Two tapered roller bearings, 20 × 42 × 15, carry a robot's knee back to back in one hub. Their inner rings need something between them that sets the play. The outer faces of the bearings are 50 mm apart, which leaves 20 mm between the inner rings, give or take the scatter of hub and bearings. The inner rings' facing ends are flat from 20 to 27 mm diameter.

Between the bearing seats the hub's bore is 37 mm. The 20 mm knee pin, with a 1 mm chamfer on its end, is pushed through last, so this part must wait in the hub roughly on centre until then. Once the joint is closed, the whole stack is clamped with up to 8 kN. No end play is allowed. Sixty a year.

The length has to suit each pair of bearings, so this is a plain turned sleeve whose end is faced to fit at assembly. Each bearing may stand up to 0.2 mm over its 15 mm, and its inner ring may be 0.12 mm narrow, so the gap can reach 20.64 mm before the hub's own scatter. A 20 mm sleeve would then leave the clamping force on the rollers. So it is turned 21 mm long, which leaves 0.36 mm for the hub, and its 0.4 mm chamfer is cut afresh after facing. 7075-T6 is easy to face and strong enough. The ends bear from 21 to 26 mm diameter, 185 mm², so 8 kN gives 43 MPa. The 26 mm outside stays on the rings' flat ends.

The bore is 20.2 mm and slides over the pin. Left to itself, the sleeve would drop 5.5 mm in the 37 mm hub, and the pin's 1 mm chamfer and the sleeve's own 0.4 mm chamfer find each other only up to 1.5 mm. A collar that held it so close would be at least 34 mm across, and wouldn't pass the bearings' outer rings, which narrow to 32 mm. The gap can only be measured with both of them pressed in, and then the sleeve couldn't go in or come out. So it is 26 mm across all along, and a loose pin, 19.9 mm across and 49 mm long, holds sleeve and inner rings on centre until the knee pin pushes it out. The part is left uncoated, since a coating would be cut away when it is faced.

The model, in CadQuery:

```python
"""Knee spacer. Between the cones; it is faced to suit each pair, for no end play. A loose pin centres it in the hub until the knee pin is in."""

import cadquery as cq

LEAD_IN = 0.4
KNEE_HALF = 18
TAPER = (20, 42, 15, 12)
KNEE_HUB = (-32, KNEE_HALF)
STOCK = 1  # on the length, to be faced off at assembly

long, bore = KNEE_HUB[1] - KNEE_HUB[0] - 2 * TAPER[2] + STOCK, TAPER[0] + 0.2

result = (
    cq.Workplane("XY")
    .circle(26 / 2)
    .circle(bore / 2)
    .extrude(long)
    .faces("<Z or >Z")
    .edges(cq.selectors.RadiusNthSelector(0))
    .chamfer(LEAD_IN)
)
```
